- Job: one of two upright rods that guide a cassette lift in a wafer loader.
- Datum: the base plate's top face.
- Below: a blind hole of 11.97 mm, 8 mm deep, which must hold the rod firmly.
- Above: a head plate with its underside at 198 mm and a blind hole of 12.00 mm, 6.5 mm deep. It's lowered over both rods at once.
- On the rod: a recirculating ball bush for 12 mm shafts, 57 mm long, travelling 130 mm.
- Load: 30 N, 147 mm in front of the rods, shared by the two. The load may sink 0.2 mm at most.
- Clean room, light grease, 240 rods a year.

Balls run directly on the rod, so soft steel would soon show tracks. I take hardened and ground shaft steel, cut to length, which leaves only the ends to work.

At 11.99 mm the rod is a 0.02 mm press fit in the base and slides into the head with 0.01 mm of play. Its length is 212 mm: 8 in the base, 198 free and 6 in the head. The last 0.5 mm of the upper hole stays empty, so the head rests on its own supports and not on the rods. Chamfers of 0.8 mm start the press fit and help the head find both rods.

Each rod takes 30 × 147 / 2 = 2,200 N·mm. Even with both ends reckoned as hinges and the moment at one end, the slope is 2,200 × 198 / (3 × 210,000 × 1,018) = 0.0007. At 147 mm that lowers the load by 0.1 mm.

CAD program (build123d, mm):

```python
"""Guide rod. z = 0 is its lower end, 8 mm below the base plate's top face.

FLOOR (that face) and HEAD_Z (the head plate's two faces) are heights above the bench.
"""

import math
from build123d import *

FLOOR = 28
ROD_D = 12
HEAD_Z = (226, 236)
UP = (0, 0, 1)


def outline(points):
    """A face through (u, v) or (u, v, corner radius)."""
    turning = sum(a[0] * b[1] - a[1] * b[0] for a, b in zip(points, [*points[1:], points[0]]))
    face = Face(Wire.make_polygon([p[:2] for p in (points if turning > 0 else points[::-1])]))
    for r in {p[2] for p in points if len(p) > 2}:
        face = face.fillet_2d(r, [v for v in face.vertices() if any(p[2:] == (r,) and math.dist(p[:2], (v.X, v.Y)) < 1e-6 for p in points)])
    return face


def turned(profile, mode=Mode.ADD, about=(0, 0)):
    """Revolves (radius, z) points about an upright axis."""
    revolve(Pos(*about) * (Plane.XZ * outline(profile)), Axis((*about, 0), UP), mode=mode)


def stepped(start, *steps, edge=0.3):
    """A shaft from z = start through (diameter, z) steps, chamfered at both ends."""
    points, z = [], start
    for d, end in steps:
        points, z = points + [(d / 2, z), (d / 2, end)], end
    first, last = points[0][0], points[-1][0]
    turned([(0, start), (first - edge, start), (first, start + edge), *points[1:-1], (last, z - edge), (last - edge, z), (0, z)])


with BuildPart() as rod:
    stepped(0, (ROD_D - 0.01, HEAD_Z[0] - FLOOR + 14), edge=0.8)

result = rod.part
```
